Eight of these hold the final drive gear to a differential's case, 800,000 a year, and their clamping alone must carry 1,400 N·m in either sense by friction, taken as 0.1, at 68 mm from the axis. Counting from the face under the head, each passes a 1 mm lock plate with a 10.6 mm hole and 10.5 mm of iron with an 11 mm hole, then meets M10 x 1.25 threads running through 12 mm of steel, beyond which 4 mm is free. The head takes a 17 mm socket, fits within a 23 mm circle, has tabs up to 5.8 mm high folded against it, and must not press the plate, which yields at 355 MPa, beyond that at the normal tightening of 80 N·m.

Friction asks for 1,400 / (8 x 0.1 x 0.068) = 25.7 kN from each bolt. Tightening to 80 N·m gives about 80 / (0.2 x 0.010) = 40 kN, which leaves a margin for settling.

On the thread's 61 mm² that is 655 MPa, too much for a class 8.8 bolt. With slippery threads it may reach 48 kN, or 785 MPa, with twisting on top. So the bolt is 42CrMo4 hardened to class 12.9.

It is 25 mm long under the head. The stack is 23.5 mm, so the tip and its 1 mm chamfer stand clear of the far side and all 12 mm of thread work.

The hexagon is 6.5 mm high, taller than the tabs. Its round bearing face is 16.8 mm across and loads the plate with 300 MPa at 40 kN. A 0.4 mm radius eases the corner under the head. The bolt is cold headed, trimmed and thread rolled, then blackened.

The part in OpenSCAD (millimetres):

```openscad
// Ring gear bolt.

$fn = 96;

BOLT_D = 10;
BOLT_L = 25;
HEAD_AF = 17;
HEAD_D = 19;
HEAD_H = 6.5;
HEAD_EDGE = 1;
CROWN_D = 16;
DIMPLE_D = 6;
DIMPLE_H = 0.5;

// bearing face, chamfer and radius under the head
FACE_D = 16.8;
FACE_H = 0.8;
NECK_R = 0.4;

r = BOLT_D / 2;
head = HEAD_D / 2;
eps = 0.01;

// The bolt's outline as (radius, height), drawn from the tip up, before the hexagon is trimmed; height 0 is the face under the head.
module bolt() {
    neck = [for (a = [180 : -7.5 : 90])
        [r + NECK_R + NECK_R * cos(a), -NECK_R + NECK_R * sin(a)]];

    rotate_extrude()
        polygon(concat(
            [
                [0, -BOLT_L],
                [r - 1, -BOLT_L],
                [r, 1 - BOLT_L]
            ],
            neck,
            [
                [FACE_D / 2, 0],
                [head, FACE_H],
                [head, HEAD_H - HEAD_EDGE],
                [CROWN_D / 2, HEAD_H],
                [DIMPLE_D / 2, HEAD_H],
                [DIMPLE_D / 2 - 0.3, HEAD_H - DIMPLE_H],
                [0, HEAD_H - DIMPLE_H]
            ]
        ));
}

module hexagon() {
    cylinder(h = 2 * (BOLT_L + eps), d = HEAD_AF / cos(30), center = true, $fn = 6);
}

intersection() {
    bolt();
    hexagon();
}
```
